We need the piece that joins a robot's turning column to its base reducer and carries the drive motor; 60 a year. Heights are from the column's underside, up positive.

- **Column:** iron, with a 170 mm bore that opens into a 172 mm well. Its underside is free out to a radius of 115 mm. On the −Y side a window through the well's wall is open from X −22 to +42 and from +28 to +54 in height.
- **Reducer:** its turning face is at −16, 140 mm across, with ten M12 threads, 20 deep, on an 88 mm circle. Its centre is open, 42 mm.
- **Motor:** it stands above, shaft down, flange face at +42. It has a 110 mm pilot 6 mm long and four M8 screws on a 145 mm circle. Its 40 mm gear passes down the middle.
- **Below:** a loose ring, 210 mm across, turns with its top at −21.

The joint carries 2,400 N m peak. The gear space between motor and reducer holds oil and needs a filling point.

One piece has to centre three others, so I turn it from ductile iron and cut all the pilots about one axis. A 228 mm flange, 20 mm thick, bears on the column's underside, and a 169.88 mm spigot fills its bore.

Sixteen M8 screws on a 208 mm circle hold it. At 20 kN each and 0.15 friction they carry 16 × 20 × 0.15 × 0.104 = 5.0 kN m. Their heads are sunk 10 mm, because the loose ring runs only 1 mm below the flange.

The reducer sits in a 4 mm recess under a 22 mm floor. M12 × 40 screws through that floor reach 18 mm into its threads. An O-ring recess lies outside these screws, so oil can't leak past them. A second recess seals the motor's face. The wall beside the motor's pilot is 30 mm thick, enough for the motor's M8 threads and for a radial M8 oil plug.

The part in build123d (millimetres):

```python
"""Column hub."""

import math
from collections import namedtuple
from build123d import *

UP, DOWN = Rot(0, 0, 0), Rot(180, 0, 0)  # each turns a piece's z that way
FRONT = Rot(0, 90, 0)
NEAR = Rot(90, 0, 0)
LEAD_IN = 0.5
SLIP = 0.04
DRILL_POINT = 140
SEAL_LEAD_IN = 2.5
SEAL_LEAD_ANGLE = 30
PITCH = {3: 0.5, 4: 0.7, 5: 0.8, 6: 1, 6.35: 1.27, 8: 1.25, 10: 1.5, 12: 1.75, 32: 1.5}
CLEAR = {3: 3.4, 4: 4.5, 5: 5.5, 6: 6.6, 6.35: 7, 8: 9, 10: 11, 12: 13.5, 20: 22}
CAP_HEAD = {3: 5.5, 4: 7, 5: 8.5, 6: 10, 6.35: 9.5, 8: 13, 10: 16, 12: 18, 20: 30}  # ISO 4762; 6.35 is 1/4-20 UNC
KEY_W = 3
KEY_DEPTH = 1.8
FaceSeal = namedtuple("FaceSeal", "bore cord d depth")  # an O-ring and its recess: a quarter squeezed
FACE_SEAL = FaceSeal(110, 2, 115.4, 1.5)
Motor = namedtuple("Motor", "square chamfer length cap pilot spigot pcd screw flange shaft shaft_l key end_screw socket sockets")
MAIN_MOTOR = Motor(130, 30, 188, 16, 110, 6, 145, 8, 14, 24, 50, 8, 8, 23, (32, 88))
Reducer = namedtuple("Reducer", "d pilot carrier heads seat length pcd screw carrier_pcd carrier_screw carrier_n bore")
MAIN_REDUCER = Reducer(189, 160, 140, 26, 50, 74, 175, 8, 88, 12, 10, 42)
CARRIER_RECESS = 4
A1_FACE = 404  # the reducer's turning face; this, COLUMN_Z (the column's underside), A1_MOTOR_Z and HUB_PLUG_Z are heights above the floor, but the part is built from the column's underside
COLUMN_Z = 420
A1_MOTOR_Z = 462
HUB_D, HUB_FLANGE_D, HUB_PCD, HUB_SCREWS, HUB_SINK, HUB_FLOOR, HUB_PLUG_Z = 170, 228, 208, 16, 10, 22, 453
Hole = namedtuple("Hole", "kind place d depth")  # place: the mouth, with z out of the metal


def ring(at, pcd, count, start=0):
    """Places on a bolt circle."""
    return [at * Rot(0, 0, start + 360 * k / count) * Pos(pcd / 2, 0, 0) for k in range(count)]


def holes(kind, places, d, depth):
    """Kinds: drill, tap, ream; sink (countersink); bore (flat floor); seat (a bore that fits, with a lead-in); gland (a seat that an O-ring enters)."""
    return [Hole(kind, place, d, depth) for place in (places if isinstance(places, list) else [places])]


def hole_profile(kind, d, depth):
    point = lambda r, z: [(r, z), (0, z - r / math.tan(math.radians(DRILL_POINT / 2)))]
    r = d / 2
    if kind == "tap":
        core = r - PITCH[d] / 2
        return [(0, 0), (r, 0), (r, -depth), (core, -depth), *point(core, -depth - 3 * PITCH[d])]
    if kind == "ream":
        return [(0, 0), (r, 0), (r, -depth), (r - 0.1, -depth), *point(r - 0.1, -depth - 1.5)]
    if kind == "seat":
        return [(0, 0), (r + LEAD_IN, 0), (r, -LEAD_IN), (r, -depth), (0, -depth)]
    if kind == "gland":
        return [(0, 0), (r + SEAL_LEAD_IN * math.tan(math.radians(SEAL_LEAD_ANGLE)), 0), (r, -SEAL_LEAD_IN), (r, -depth), (0, -depth)]
    return {"drill": [(0, 0), (r, 0), *point(r, -depth)], "bore": [(0, 0), (r, 0), (r, -depth), (0, -depth)], "sink": [(0, 0), (r, 0), (0, -r)]}[kind]


def spun(profile):
    """A solid of revolution about z from (radius, z) corners."""
    return Solid.revolve(Face(Wire.make_polygon([(r, 0, z) for r, z in profile])), 360, Axis.Z)


def turned(profile, at=UP, mode=Mode.ADD):
    add(at * spun(profile), mode=mode)


def cut_holes(features):
    for kind in ("bore", "seat", "gland", "drill", "tap", "ream", "sink"):
        for size in sorted({(h.d, h.depth) for h in features if h.kind == kind}):
            tool = spun(hole_profile(kind, *size))
            add([h.place * tool for h in features if h.kind == kind and (h.d, h.depth) == size], mode=Mode.SUBTRACT)


def disc(d, z0, z1, bore=0):
    return [(bore / 2, z0), (d / 2, z0), (d / 2, z1), (bore / 2, z1)]


def stepped(outside, inside=None, edge=LEAD_IN):
    """The profile of a turned piece from (diameter, from z, to z) steps, with each outside corner chamfered. A step may taper: (d0, d1)."""
    run = lambda steps: [(r / 2, z) for d, *ends in steps for r, z in zip(d if isinstance(d, tuple) else (d, d), ends)]
    points = run(outside) + run(inside or [(0, outside[0][1], outside[-1][2])])[::-1]
    points = [Vector(*p) for p, q in zip(points, points[1:] + points[:1]) if p != q]
    profile = []
    for a, b, c in zip(points[-1:] + points, points, points[1:] + points[:1]):
        come, go = (b - a).normalized(), (c - b).normalized()
        size = min(edge, 0.3 * (b - a).length, 0.3 * (c - b).length)
        profile += [b - come * size, b + go * size] if b.X > 0 and come.cross(go).Z > 0.9 else [b]
    return [(round(p.X, 3), round(p.Y, 3)) for p in profile]


def keyseat(at, length, width=KEY_W, depth=KEY_DEPTH):
    """A round-ended keyseat along the place's x."""
    with BuildSketch(Plane(at), mode=Mode.PRIVATE) as slot:
        SlotOverall(length, width)
    extrude(slot.sketch, -depth, mode=Mode.SUBTRACT)


def on_shaft(d, z):
    """The place on a shaft along z, on its +x side, with x along the shaft."""
    return Pos(d / 2, 0, z) * FRONT


def carrier_places(unit, at):
    return ring(at, unit.carrier_pcd, unit.carrier_n)


def motor_places(motor, at):
    return ring(at, motor.pcd, 4, 45)


HUB_UNDER, HUB_TOP = A1_FACE - CARRIER_RECESS - COLUMN_Z, A1_MOTOR_Z - COLUMN_Z
HUB_STEPS = ([(HUB_FLANGE_D, HUB_UNDER, 0), (HUB_D - 3 * SLIP, 0, HUB_TOP)],
             [(MAIN_REDUCER.carrier, HUB_UNDER, A1_FACE - COLUMN_Z), (MAIN_REDUCER.bore + 4, A1_FACE - COLUMN_Z, A1_FACE - COLUMN_Z + HUB_FLOOR), 
              (MAIN_MOTOR.pilot, A1_FACE - COLUMN_Z + HUB_FLOOR, HUB_TOP - FACE_SEAL.depth), (FACE_SEAL.d, HUB_TOP - FACE_SEAL.depth, HUB_TOP)])
HUB_PLUG = Pos(0, -HUB_D / 2, HUB_PLUG_Z - COLUMN_Z) * NEAR
HUB_HOLES = (holes("drill", ring(UP, HUB_PCD, HUB_SCREWS, 180 / HUB_SCREWS), CLEAR[8], 1 - HUB_UNDER) + holes("tap", motor_places(MAIN_MOTOR, Pos(0, 0, HUB_TOP)), 8, 20)
             + holes("drill", carrier_places(MAIN_REDUCER, Pos(0, 0, A1_FACE - COLUMN_Z + HUB_FLOOR)), CLEAR[12], HUB_FLOOR + 1)
             + holes("tap", HUB_PLUG, 8, 12.5) + holes("drill", HUB_PLUG, 6.8, (HUB_D - MAIN_MOTOR.pilot) / 2 + 1))
HUB_SINKS = holes("bore", ring(Pos(0, 0, HUB_UNDER) * DOWN, HUB_PCD, HUB_SCREWS, 180 / HUB_SCREWS), CAP_HEAD[8] + 1, HUB_SINK)  # the stop ring runs under the heads


def lathe_piece(steps, features=(), keyseats=()):
    """A turned piece with its holes and its keyseats (diameter, z, length)."""
    with BuildPart() as piece:
        turned(stepped(*steps))
        cut_holes(features)
        for d, z, length in keyseats:
            keyseat(on_shaft(d, z), length)
    return piece.part


with BuildPart() as hub:
    add(lathe_piece(HUB_STEPS, HUB_HOLES + HUB_SINKS))
    turned(disc(FACE_SEAL.d, 0, FACE_SEAL.depth, FACE_SEAL.bore), Pos(0, 0, A1_FACE - COLUMN_Z), Mode.SUBTRACT)  # the O-ring lies outside the carrier's screws

result = hub.part
```
